- Job: cross-member on the floor at the rear of a stand from which a 30 kg pair of robot legs hangs. It carries the feet of two posts and holds the stand down.
- Datum: middle of its length, at floor level.
- Side rails: inner faces 684 mm apart, 38 mm thick, 75 mm high, standing on the floor.
- Posts: two, 38 × 89 mm in section, centred 38 mm either side of the datum. Their feet stand on this piece, with the 89 mm running fore and aft.
- Floor: concrete, with two M10 anchor studs 200 mm either side of the datum, 54 mm high. Washer 2 mm, nut 8.4 mm.
- Load: up to 250 N upward in all at the anchors when the legs reach forward. Braces elsewhere take the posts' lean.
- Indoors, dry.
- One a year.

The piece has to fill 684 mm between the rails, give both posts a full seat and stay low enough for the anchor nuts. Pine of 38 × 89 mm laid flat does all three. Its width matches the posts' 89 mm, and 38 + 2 + 8.4 = 48.4 mm leaves the 54 mm studs standing 5.6 mm proud.

It is sawn square and drilled, which suits a single piece. The anchor holes are 11 mm. The posts are held from below by two 6 mm wood screws each, countersunk so that the sill lies flat on the floor.

Three more screws come through each rail into the end grain. Their pilots are 4.5 mm and 62 mm deep, which is what a 100 mm screw has left after the 38 mm rail. The 250 N pull is small for this section.

The part in OpenSCAD (millimetres):

```openscad
// Sill. Lies flat between the side rails, and carries the posts.

$fn = 96;

eps = 0.01;

CLEAR_10 = 11;
TIMBER_T = 38;
TIMBER_W = 89;
STAND_W = 760;
SILL_LENGTH = STAND_W - 2 * TIMBER_T;
SCREW_PAIR = [-20, 20];
SILL_SCREW_Y = [-26, 0, 26];
WOOD_SCREW_D = 6;
PILOT_D = 4.5;
PILOT_DEPTH = 62;
ANCHOR_X = 200;

// The cutters go down from a face at z = 0, with Z pointing out of it.
module bore(d, depth) {
    translate([0, 0, -depth])
        cylinder(d = d, h = depth + eps);
}

module sunk(d, head) {
    depth = (head - d) / 2;
    translate([0, 0, -depth])
        cylinder(r1 = d / 2, r2 = head / 2 + eps, h = depth + eps);
}

module wood_hole(depth = TIMBER_T) {
    bore(WOOD_SCREW_D, depth + eps);
    sunk(WOOD_SCREW_D, 2 * WOOD_SCREW_D);
}

module sill() {
    difference() {
        translate([-SILL_LENGTH / 2, -TIMBER_W / 2, 0])
            cube([SILL_LENGTH, TIMBER_W, TIMBER_T]);

        // Pilot holes in the ends
        for (s = [-1, 1], y = SILL_SCREW_Y)
            translate([s * SILL_LENGTH / 2, y, TIMBER_T / 2])
                rotate([0, s * 90, 0])
                    bore(PILOT_D, PILOT_DEPTH);

        // Post screws, sunk into the underside
        for (s = [-1, 1], y = SCREW_PAIR)
            translate([s * TIMBER_T, y, 0])
                rotate([180, 0, 0])
                    wood_hole();

        // Anchor holes
        for (x = [-ANCHOR_X, ANCHOR_X])
            translate([x, 0, TIMBER_T])
                bore(CLEAR_10, TIMBER_T + eps);
    }
}

sill();
```
